The front shaft seal of a lathe tool holder is renewed every year, without touching the bearing behind it. This part carries the seal in the housing. Depths count from the housing's seat face.
- Housing: M62 x 1 thread from 2.2 to 7.5 mm deep, a 60.5 mm bore from 9 to 13 mm, then the bearing's outer ring. The bearing's inner ring reaches forward to 9 mm.
- An O-ring, 60 x 1.5 mm, lies in a 62.3 mm recess at the thread's mouth.
- Spindle nose: 50 mm diameter, from 8 mm deep to 14.5 mm in front, turning at 3,000 rpm. Wrench notches reach back to 3.5 mm in front.
- Seal: 50 x 58 x 4 mm, to run behind the notches.
- Coolant nozzles beside it leave 64.8 mm diameter free.
- The nose's end face must stay clear for adapters.
- Chips and emulsion strike it directly. No cutting load.
- 300 a year.

The seal has to come away forwards over the nose, so its carrier is a screwed ring whose smallest bore is 50.6 mm. On the way back the notches' edges would cut the new lip, so a fitting sleeve, at most 0.2 mm thick, must cover them until the collar is home. The collar is turned from 42CrMo4 and blackened.

A thread alone would not centre the seal. Behind the M62 x 1 thread a 60.46 mm pilot enters the 60.5 mm bore. The skirt is 12 mm long and stops 1 mm short of the bearing's outer ring, and the seal ends 1.5 mm in front of the inner one, so screwing the collar in or out leaves the bearing alone.

The seal sits in a 58 mm bore that is open to the rear, against a shoulder 3.5 mm deep. In front of it the 50.6 mm bore leaves 0.3 mm round the turning nose, which keeps chips from the lip. Further out the bore widens to 54.5 mm. A groove under the rim holds the O-ring that closes the thread.

The rim is 64.5 mm across, to pass between the nozzles, and 8.5 mm high, which leaves 6 mm of nose in front. Four 4 mm holes in it take a hook spanner.

The part in CadQuery (millimetres):

```python
"""Collar."""

import cadquery as cq

BREAK = 0.5  # chamfer of outer edges
LEAD_IN = 0.3  # chamfer at the mouth of a seat
SLIP = 0.02  # off the pilot's radius, which makes an f7 fit
CORD = 1.5
FRONT_BEARING = (30, 55, 17, 17, 13, 6, 19, 16)  # 32006
FRONT_CUP_Z = -19  # back of the bearing's outer ring, from a plane 7 mm behind the seat face
FRONT_SEAL = (50, 58, 4)
NOSE_D = FRONT_SEAL[0]
COLLAR_D = 64.5
COLLAR_H = 8.5
COLLAR_THREAD = 62
COLLAR_THREAD_L = 7
COLLAR_SKIRT_L = 12
COLLAR_PILOT = (60.5, FRONT_CUP_Z + FRONT_BEARING[4])  # the housing's bore, and its end from that same plane
COLLAR_RING = (60, CORD)
COLLAR_GLAND_W = 2.2
PIN_HOLE_D, PIN_HOLE_DEPTH, PIN_HOLE_Z = 4, 3, 4.5  # for a hook spanner

FRONT_SEAL_TOP = -3.5  # from the collar's shoulder

pilot_r = COLLAR_PILOT[0] / 2 - SLIP
thread_r = COLLAR_THREAD / 2
collar_r = COLLAR_D / 2
seal_r = FRONT_SEAL[1] / 2
nose_r = (NOSE_D + 0.6) / 2
mouth_r = (NOSE_D + 4.5) / 2

# Half section, up the outside and down the inside
collar = (
    cq.Workplane("XZ")
    .polyline([
        (pilot_r - LEAD_IN, -COLLAR_SKIRT_L),
        (pilot_r, -COLLAR_SKIRT_L + LEAD_IN),
        (pilot_r, -COLLAR_THREAD_L),
        (thread_r, 0.8 - COLLAR_THREAD_L),
        (thread_r, 0),
        (collar_r - 0.2, 0),
        (collar_r, 0.2),
        (collar_r, COLLAR_H - BREAK),
        (collar_r - BREAK, COLLAR_H),
        (mouth_r + 0.3, COLLAR_H),
        (mouth_r, COLLAR_H - 0.3),
        (mouth_r, 3),
        (nose_r, 3),
        (nose_r, FRONT_SEAL_TOP),
        (seal_r, FRONT_SEAL_TOP),
        (seal_r, -COLLAR_SKIRT_L + LEAD_IN),
        (seal_r + LEAD_IN, -COLLAR_SKIRT_L),
    ])
    .close()
    .revolve(360, (0, 0), (0, 1))
)

# Relief under the shoulder, for the ring
relief = (
    cq.Workplane("XY", origin=(0, 0, -COLLAR_GLAND_W))
    .circle((COLLAR_THREAD + 1) / 2)
    .circle(COLLAR_RING[0] / 2)
    .extrude(COLLAR_GLAND_W)
)
collar = collar.cut(relief)

pin_hole = (
    cq.Workplane("YZ", origin=(collar_r, 0, PIN_HOLE_Z))
    .circle(PIN_HOLE_D / 2)
    .extrude(-PIN_HOLE_DEPTH)
)
for angle in (0, 90, 180, 270):
    collar = collar.cut(pin_hole.rotate((0, 0, 0), (0, 0, 1), angle))

result = collar
```
